- Gathers the exhaust gas of a vacuum pump, leads it rearward through a mist filter and lets loose oil drain.
- Datum, mm: pump block's flat top, its centre plane, and the front plate's rear face (x = 0). The block is 168 wide and ends at x = 238; the plate stands 54 high.
- Exhaust reeds: x = 30 to 189.
- M5 threads: x = 24 and 228, y = ±76.
- Filter: soft wire pad 132 × 52 × 20, behind a fitting that ends at x = 223.
- A 6 mm tube, already fitted, crosses from y = 99 to −53 at x = 6, 44 up, then runs rearward.
- Screw heads, 16 across: y = ±70, 14 up, reaching x = 10.
- The oil case slides over from behind: 55 high, ±109 wide, end wall at x = 257.
- 16.7 l/s of oily gas, pulsing at 48 Hz.
- 1,000 a year.

A tunnel open at the rear does the job with one sheet, because the pump block forms its floor and the front plate shuts its front end to within 0.5 mm.

Inside it measures 130 by 49.5 mm. That squeezes the filter pad by 2 and 2.5 mm, so gas can't slip round it, and leaves 2.5 mm over the tube. Gas passes the filter at 16.7 l/s / 6,435 mm² = 2.6 m/s. Two tabs, 10 mm wide, hang from the roof's rear edge and keep the pad from being blown out.

The tube is already in place, so the tunnel slides on from behind. Its front edge is therefore notched: 24 mm high at the bottom for the screw heads and draining oil, and near the roof on one side for the tube. Unpacked, these notches would leave some 400 mm² open round the heads and the tube, 6% of the filter's area, and oily gas would escape there unfiltered. So they are packed with knitted wire like the filter's, put on before the tunnel: wound 30 mm across and 14 mm long round each head, and 20 mm across and 20 mm long round the tube. The notches run 2.5 mm past the heads, so a wad of the same wire, 16 mm across and 4 mm thick, closes each winding behind its head. The packing fills the notches, is held by their edges, which press into it, and still lets oil drain.

The part is cut by laser from 1.5 mm DC01 and bent with a 1.5 mm inside radius. The feet reach y = ±82, which leaves 3 mm of metal outside the screw holes. The holes lie 5 mm clear of the bends. I estimate the first resonance above 130 Hz, well over the 48 Hz pulses; that is still to be tested.

CAD program (CadQuery, mm):

```python
"""Baffle. A tunnel over all the reeds. The front plate shuts one end; the gas leaves by the mist filter in the other.

The front plate's rear face, x = 0 in the brief, is at x = 172 here.
"""

import cadquery as cq

SUPPORT_L = 144
M5_CLEAR = 5.5
FRONT_T = 28
DECK = 84
TUBE_D = 6
BALLAST_V = 128
BAFFLE_T, BAFFLE_W, BAFFLE_H, BAFFLE_FOOT, BAFFLE_SCREW, BAFFLE_SCREW_X = 1.5, 130, 51, 82, 76, (196, 400)
FILTER_X, FILTER_T, TAB_W, TAB_L, TAB_PITCH, NOTCH_L, NOTCH_H = 396, 20, 10, 35, 60, 12, 24
STATOR_1_X = SUPPORT_L + FRONT_T
BAFFLE_X = (STATOR_1_X + 0.5, FILTER_X + FILTER_T)


def block(x, y, z):
    size = [b - a for a, b in (x, y, z)]
    return cq.Workplane("XY").box(*size, centered=False).translate((x[0], y[0], z[0]))


BAFFLE_SCREWS = [(x, side * BAFFLE_SCREW) for x in BAFFLE_SCREW_X for side in (-1, 1)]
TUBE_NOTCH = BALLAST_V - DECK - TUBE_D / 2 - 1

t, wall, (front, back) = BAFFLE_T, BAFFLE_W / 2, BAFFLE_X
baffle = (
    cq.Workplane("YZ", origin=(front, 0, 0))
    .moveTo(BAFFLE_FOOT, 0)
    .lineTo(BAFFLE_FOOT, t)
    .lineTo(wall + 2 * t, t)
    .tangentArcPoint((-t, t))
    .lineTo(wall + t, BAFFLE_H - 2 * t)
    .tangentArcPoint((-2 * t, 2 * t))
    .lineTo(0, BAFFLE_H)
    .lineTo(0, BAFFLE_H - t)
    .lineTo(wall - t, BAFFLE_H - t)
    .tangentArcPoint((t, -t))
    .lineTo(wall, 2 * t)
    .tangentArcPoint((2 * t, -2 * t))
    .close()
    .extrude(back - front)
    .mirror("XZ", union=True)
)

for y in (-TAB_PITCH / 2, TAB_PITCH / 2):  # tabs behind the filter
    tab = (
        cq.Workplane("XZ", origin=(0, y, 0))
        .moveTo(back + 2 * t, BAFFLE_H - 2 * t - TAB_L)
        .lineTo(back + 2 * t, BAFFLE_H - 2 * t)
        .tangentArcPoint((-2 * t, 2 * t))
        .lineTo(back - t, BAFFLE_H)
        .lineTo(back - t, BAFFLE_H - t)
        .lineTo(back, BAFFLE_H - t)
        .tangentArcPoint((t, -t))
        .lineTo(back + t, BAFFLE_H - 2 * t - TAB_L)
        .close()
        .extrude(TAB_W / 2, both=True)
    )
    baffle = baffle.union(tab)

# Knitted wire round the screw heads and the tube packs these notches
notch = block((front, front + NOTCH_L), (-BAFFLE_FOOT, BAFFLE_FOOT), (0, NOTCH_H))  # clears the module screws, and drains the oil
tube_notch = block((front, front + NOTCH_L), (wall - 2 * t, BAFFLE_FOOT), (TUBE_NOTCH, BAFFLE_H))
screw_holes = cq.Workplane("XY").pushPoints(BAFFLE_SCREWS).circle(M5_CLEAR / 2).extrude(t)

result = baffle.cut(notch).cut(tube_notch).cut(screw_holes)
```
